Please design the plate that closes the top of a crawler's side frame and leaves room for the front wheel. x runs forward from the drive axle, z up from the ground.

- Two walls, their outer faces 120 mm either side of the track's middle, end at z = 420. The plate is welded to them.
- It starts at an end plate at x = 285 and ends at x = 2,490, where sloping covers take over.
- The wheel is 116 mm wide with a radius of 182.5, and has a central rib of radius 196. Its axle is at z = 320 and moves between x = 2,377 and 2,497.
- Three beams, 130 wide, butt against one wall at x = 495, 1,735 and 2,080, and rise to z = 450.
- A 40 × 25 bar runs under the plate along each wall beside the wheel.

In turns the wheel pushes sideways with about 5 kN. 240 a year.

The wheel breaks through the plate's level, so the front becomes a fork. At z = 420 the rib reaches √(196² − 100²) = 169 mm behind the axle, to x = 2,208 at the rearmost position. The slot's root is at x = 2,150, which leaves 58 mm. The slot is 136 mm wide, 10 mm clear of the wheel on each side. Its R50 corners end behind the rib, so they can be generous where the prongs start.

Each prong is 56 mm wide and 10 thick. Taking the side push alone, it would see 5,000 × 297 / 5,230 mm³ = 284 MPa where the corner ends. The wall and the bar beneath share that load. S355 gives the strength and welds easily.

The plate overhangs each wall by 4 mm, a ledge for the fillet weld. Three notches, 132 mm wide, cut this ledge away where the beams rise past it. All of it is one flat laser-cut outline.

CAD program (FreeCAD, mm):

```python
"""Top plate, drawn with its underside at z = 0, which lies 420 mm above the ground."""

import FreeCAD as App
import Part
from FreeCAD import Vector

FRAME_HALF = 120
WALL_T = 10
TOP_LIP = 4
END_X = 260
END_T = 25
FRAME_X0, FRAME_X1 = END_X + END_T, 2535
NOSE_X = 2490
SLOT_X, SLOT_HALF, SLOT_R = 2150, 68, 50
BEAM_XS = (495, 1735, 2080)
BEAM_W = 130

half = FRAME_HALF + TOP_LIP
top = Part.makeBox(NOSE_X - FRAME_X0, 2 * half, WALL_T, Vector(FRAME_X0, -half, 0))

slot = Part.makeBox(FRAME_X1 - SLOT_X, 2 * SLOT_HALF, WALL_T, Vector(SLOT_X, -SLOT_HALF, 0))
corners = [
    e for e in slot.Edges
    if abs(e.CenterOfMass.x - SLOT_X) < 0.01 and abs(e.CenterOfMass.z - WALL_T / 2) < 0.01
]
slot = slot.makeFillet(SLOT_R, corners)

notches = [
    Part.makeBox(BEAM_W + 2, 2 * TOP_LIP, WALL_T, Vector(x - (BEAM_W + 2) / 2, half - TOP_LIP, 0))
    for x in BEAM_XS
]

result = top.cut([slot] + notches).removeSplitter()
Part.show(result)
```
